To suit heavy loads, a servo rotor must gain at least 0.08 × 10⁻⁴ kg m² from a part fixed behind its core. It goes on a 21.96 mm shaft seat with a flat 10.08 mm from the axis; the seat runs on for 3 mm behind the core, the last 0.5 of it chamfered. Four studs, 2 mm across and 0.25 high, stand out of the core's rear face on a 32 mm circle, at 0°, 90°, 180° and 270° from the flat, and balancing putty has to find a place at the angles midway between. The part spins at up to 6000 rpm and must stay inside the rotor's 49.4 mm diameter. The product sells 100,000 a year.

Inertia grows with the fourth power of diameter, so I go nearly to the limit: 48 mm, and 2.5 mm thick, the full length of the seat before its chamfer. In steel that gives ½ × 35.5 g × 24² = 1.02 × 10⁻⁵ kg m², or 0.95 × 10⁻⁵ after the bore and holes.

A flat disc is a plain stamping. DC01 is enough, as it carries little but itself, and 5 µm of zinc keeps rust off.

The bore is 22.1 mm with its own flat at 10.15. It slips over the seat, leaves room for adhesive and sets the disc's angle, so that the holes meet the studs.

Eight 3 mm holes lie on the 32 mm circle. Four clear the core's studs, so the disc lies flat on the core. The other four take balancing putty. All eight are alike, so one punch size serves.

CAD program (FreeCAD, mm):

```python
"""Inertia disc. Four of its holes take the core's studs, and four the balancing putty."""

import math
import FreeCAD as App
import Part
from FreeCAD import Vector

CORE_SEAT = 22
CORE_FLAT = 10.1
BALANCE_CIRCLE = 32
BALANCE_HOLE = 3
DISC_D = 48
DISC_T = 2.5
DISC_PLAY = 0.1


def polar(radius, degrees):
    return radius * math.cos(math.radians(degrees)), radius * math.sin(math.radians(degrees))


BALANCE_HOLES = [polar(BALANCE_CIRCLE / 2, 45 + 90 * k) for k in range(4)]
ROTOR_LOCKS = [polar(BALANCE_CIRCLE / 2, 90 * k) for k in range(4)]


def keyed_bore(height, play=0.0):
    """The hole that fits the shaft's core seat and its flat."""
    bore = Part.makeCylinder((CORE_SEAT + play) / 2, height)
    flat = Part.makeBox(CORE_SEAT, 2 * CORE_SEAT, height, Vector(CORE_FLAT + play / 2, -CORE_SEAT, 0))
    return bore.cut(flat)


disc = Part.makeCylinder(DISC_D / 2, DISC_T)
disc = disc.cut(keyed_bore(DISC_T, DISC_PLAY))
for x, y in BALANCE_HOLES + ROTOR_LOCKS:
    disc = disc.cut(Part.makeCylinder(BALANCE_HOLE / 2, DISC_T, Vector(x, y, 0)))

result = disc
Part.show(result)
```
